Below a mower's deck a belt runs from the engine to a generator, right above the blade. This part keeps grass and stones out of it. Datum: engine axis, y rearward, depths below the deck's underside, in mm.

- Pulleys: 100 mm on the axis, 70 mm at y 227, both at depth 12 to 30. The rear one shifts 14 forward and 10 back; its screw head reaches 35.3.
- A 42 mm blade hub passes down on the engine axis. It ends in a 70 mm flange, at depth 76 to 88, that carries the blade.
- The blade sweeps everything below depth 75.
- M6 studs, 13 long, at x ±70, y -35 and 155.
- 18 mm bolt heads under the deck: engine at x ±88, y 51; generator at x ±72, 24 either side of its shaft.
- Fitters remove it to change the belt.
- 600 a year.

The deck already closes the top, so a tray is enough: 2 mm DC01, laser-cut, folded and powder coated. Its floor lies 42 mm down, under the generator's screw head and well above the blade.

Pulley and bolt heads squeeze the width. The walls stand at x ±58, which leaves 6 mm beside the 100 mm pulley and 5 mm to the generator's bolt heads. The length allows for the generator's travel, with 3 mm left at its rearmost place.

Two side flanges lie against the deck and take the four studs in 7 mm holes. They reach x ±78, just inside the engine's bolt heads, and stop at y 168, ahead of the generator's. Elsewhere the rim stays 0.6 mm below the deck, so that only the flanges seat. A 46 mm hole leaves 2 mm round the hub. The hub's flange doesn't pass through it, so blade and hub come off before the cover.

The model, in CadQuery:

```python
"""Belt cover. A tray under belt and pulleys, shut by the deck's top.
Here z points up from the ground, with the deck's underside at 197, and the engine axis stands at y -20."""

import cadquery as cq

SIDES = (-1, 1)  # right, left
SIDE_PLAY = 0.6
DECK_T = 3
DECK_TOP = 200
ENGINE_Y = -20
ADAPTER_D = 42
COVER_HALF, COVER_Y, COVER_Z, COVER_FLANGE, COVER_FLANGE_Y = 58, (-80, 257), 155, 20, (-68, 148)
COVER_STUDS = [(s * 70, y) for s in SIDES for y in (-55, 135)]
SKIN = 2

t = SKIN
half, y0, y1 = COVER_HALF - 2 * t, COVER_Y[0] + 2 * t, COVER_Y[1] - 2 * t
middle = (y0 + y1) / 2
deck = DECK_TOP - DECK_T
base = COVER_Z + 2 * t  # the walls' foot, above the bend
fold, rim, (near, far) = deck - 2 * t, deck - SIDE_PLAY, COVER_FLANGE_Y


def folded(plane, origin, start, edge, top):
    """The section of a floor from start to edge, bent up into a wall that ends at top."""
    return (
        cq.Workplane(plane, origin=origin)
        .moveTo(start, COVER_Z)
        .lineTo(edge, COVER_Z)
        .tangentArcPoint((2 * t, 2 * t))
        .lineTo(edge + 2 * t, top)
        .lineTo(edge + t, top)
        .lineTo(edge + t, base)
        .tangentArcPoint((-t, -t))
        .lineTo(start, COVER_Z + t)
        .close()
    )


floor = cq.Workplane(origin=(0, middle, COVER_Z)).box(2 * half, y1 - y0, t, centered=(True, True, False))

# side wall, with a flange under the deck between two relief notches
side = folded("XZ", (0, y1 - 0.5, 0), 0, half, fold - t).extrude(y1 - y0 - 1)
for a, b in ((y0 + 0.5, near - t), (far + t, y1 - 0.5)):
    side = side.union(
        cq.Workplane(origin=(half + t, a, fold - t)).box(t, b - a, rim - fold + t, centered=False)
    )
flange = (
    cq.Workplane("XZ", origin=(0, far, 0))
    .moveTo(COVER_HALF - t, fold - t)
    .lineTo(COVER_HALF - t, fold)
    .tangentArcPoint((2 * t, 2 * t))
    .lineTo(COVER_HALF + COVER_FLANGE, deck)
    .lineTo(COVER_HALF + COVER_FLANGE, deck - t)
    .lineTo(COVER_HALF + t, deck - t)
    .tangentArcPoint((-t, -t))
    .lineTo(COVER_HALF, fold - t)
    .close()
    .extrude(far - near)
)
side = side.union(flange)

# end wall, wider above the corner's bends
wide = half - 0.5
end = folded("YZ", (0, 0, 0), middle, y1, base + 3).extrude(wide, both=True)
end = end.union(
    cq.Workplane("XZ", origin=(0, COVER_Y[1], 0))
    .polyline([
        (-wide, base + 3), (wide, base + 3), (wide + 2, base + 5),
        (wide + 2, rim), (-wide - 2, rim), (-wide - 2, base + 5),
    ])
    .close()
    .extrude(t)
)

cover = (
    floor
    .union(side)
    .union(side.mirror("YZ"))
    .union(end)
    .union(end.mirror("XZ", (0, middle, 0)))
    .cut(cq.Workplane(origin=(0, ENGINE_Y, COVER_Z)).circle((ADAPTER_D + 4) / 2).extrude(t))
    .cut(cq.Workplane(origin=(0, 0, deck)).pushPoints(COVER_STUDS).circle(7 / 2).extrude(-t))
)

result = cover
```
